This is the backbone of a wooden push-along ladder truck, used indoors; we need 150 a year. Measure x forward from the rear axle and z up from the floor.

- Two 7.9 mm axles turn in it at z 19, x 0 and 162. The wheels reach forward to x 181.
- The deck sits on it at z 40, from x -45 to 74, with 6 mm dowels going 14 mm down at x -17 and 58. A 4 mm wood screw enters 12.5 mm at x 6.
- Cab sides lie on both flanks, 42 mm apart, from x 75 to 135.5. Their 6 mm dowels go in 14 mm at x 84 and 126, z 21.
- Between them is an open driver's place. A 7.9 mm steering column leans back 40 degrees from x 134.5, z 37.
- A 7.9 mm radiator cap stands at x 162. It and the column go in 11 mm.

A child may lean on the cab with 100 N. Clear a 6 mm rug edge, and stay under 150 g.

The bulk of this piece decides its material: about 250 cm³ of pine weighs some 125 g, and a dense hardwood such as acacia would exceed the limit.

I rout it lying on its side from a planed 42 mm block, so the whole shape is one outline. The underside is at z 8, which clears the rug. The driver's place is a round scoop of 37 mm radius, and the bonnet ahead of it stands 3 mm above the rear part.

The scoop leaves 17 mm of wood at its lowest point. With 100 N there, the bending stress is 3,630 N mm / 2,020 mm³, about 2 MPa, which is little for pine. The cab dowels pass under the scoop.

Axle holes are 8.5 mm, so the dowels turn with 0.6 mm clearance. Glued holes are 0.1 mm over the dowel and 0.5 mm deeper, for glue. The screw gets a 2.8 mm pilot. Holes from above are drilled in a jig. Outer edges are rounded 3 mm for small hands.

The part in CadQuery (millimetres):

```python
"""Chassis, drawn on its side: x forward from the rear axle, y up from its underside (8 above the floor), z across from its middle."""

import math

import cadquery as cq

HOLE = 8                                    # drill for a glued dowel
GLUE_GAP = 0.1
RUNNING_HOLE = 8.5                          # for a dowel that turns
GLUE_ROOM = 0.5                             # under the end of a dowel
JOINT_D, JOINT_L = 6, 20                    # stock fluted dowel 6 x 20
JOINT_HOLE = JOINT_D + GLUE_GAP
JOINT_SHORT = 6                             # its end in a thin board
JOINT_LONG = JOINT_L - JOINT_SHORT
SEAT = 11                                   # how deep pegs go into the chassis
WHEEL_D = 38
WHEELBASE = 162
AXLE_XS, AXLE_Z = (0, WHEELBASE), WHEEL_D / 2
CHASSIS_REAR, CHASSIS_FRONT, CHASSIS_Z = -30, 178, 8
CHASSIS_W, CHASSIS_H, BONNET_H = 42, 32, 35
CHASSIS_EASE, CHASSIS_CORNER_R = 3, 4
SCOOP_X, SCOOP_R, SCOOP_FLOOR = 107, 37, 17
CAP_X = 162
COLUMN_ANGLE = 40
COLUMN_AT = 48                              # degrees up the scoop
DECK_JOINT_XS = (-17, 58)
CAB_X, CAB_Z = 75, 14
CAB_JOINTS = [(9, 7), (51, 7)]
TURRET_X = 6
PILOT_HOLE = 2.8
PILOT_DEPTH = 14
AXLE_HOLES = [(x, AXLE_Z - CHASSIS_Z) for x in AXLE_XS]
FLANK_JOINTS = [(CAB_X + x, CAB_Z - CHASSIS_Z + y) for x, y in CAB_JOINTS]
COLUMN_WAY = (-math.sin(math.radians(COLUMN_ANGLE)), math.cos(math.radians(COLUMN_ANGLE)), 0)
COLUMN_FOOT = (
    SCOOP_X + SCOOP_R * math.sin(math.radians(COLUMN_AT)),
    SCOOP_FLOOR + SCOOP_R - SCOOP_R * math.cos(math.radians(COLUMN_AT)),
    0,
)
TOP_HOLES = [                               # mouth, outward direction, diameter, depth
    ((CAP_X, BONNET_H, 0), (0, 1, 0), HOLE, SEAT + GLUE_ROOM),
    (COLUMN_FOOT, COLUMN_WAY, HOLE, SEAT + GLUE_ROOM),
    ((TURRET_X, CHASSIS_H, 0), (0, 1, 0), PILOT_HOLE, PILOT_DEPTH),
    *[((x, CHASSIS_H, 0), (0, 1, 0), JOINT_HOLE, JOINT_LONG + GLUE_ROOM) for x in DECK_JOINT_XS],
]


def chassis_outline():
    return (
        cq.Sketch()
        .push([((CHASSIS_REAR + CHASSIS_FRONT) / 2, CHASSIS_H / 2)])
        .rect(CHASSIS_FRONT - CHASSIS_REAR, CHASSIS_H)
        .reset()
        .push([((SCOOP_X + CHASSIS_FRONT) / 2, BONNET_H / 2)])
        .rect(CHASSIS_FRONT - SCOOP_X, BONNET_H)
        .reset()
        .push([(SCOOP_X, SCOOP_FLOOR + SCOOP_R)])
        .circle(SCOOP_R, mode="s")
        .reset()
        .clean()
        .vertices()
        .fillet(CHASSIS_CORNER_R)
        .reset()
    )


chassis = (
    cq.Workplane("XY")
    .placeSketch(chassis_outline())
    .extrude(CHASSIS_W / 2, both=True)
    .faces("|Z")
    .edges()
    .fillet(CHASSIS_EASE)
)

chassis = chassis.cut(
    cq.Workplane("XY").pushPoints(AXLE_HOLES).circle(RUNNING_HOLE / 2).extrude(CHASSIS_W, both=True)
)

for side in (1, -1):
    chassis = chassis.cut(
        cq.Workplane("XY", origin=(0, 0, side * CHASSIS_W / 2))
        .pushPoints(FLANK_JOINTS)
        .circle(JOINT_HOLE / 2)
        .extrude(-side * (JOINT_LONG + GLUE_ROOM))
    )

# drilled both ways from the mouth, to clear the slope of the scoop
for mouth, way, d, depth in TOP_HOLES:
    chassis = chassis.cut(
        cq.Workplane(cq.Plane(origin=mouth, xDir=(0, 0, 1), normal=way))
        .circle(d / 2)
        .extrude(depth, both=True)
    )

result = chassis
```
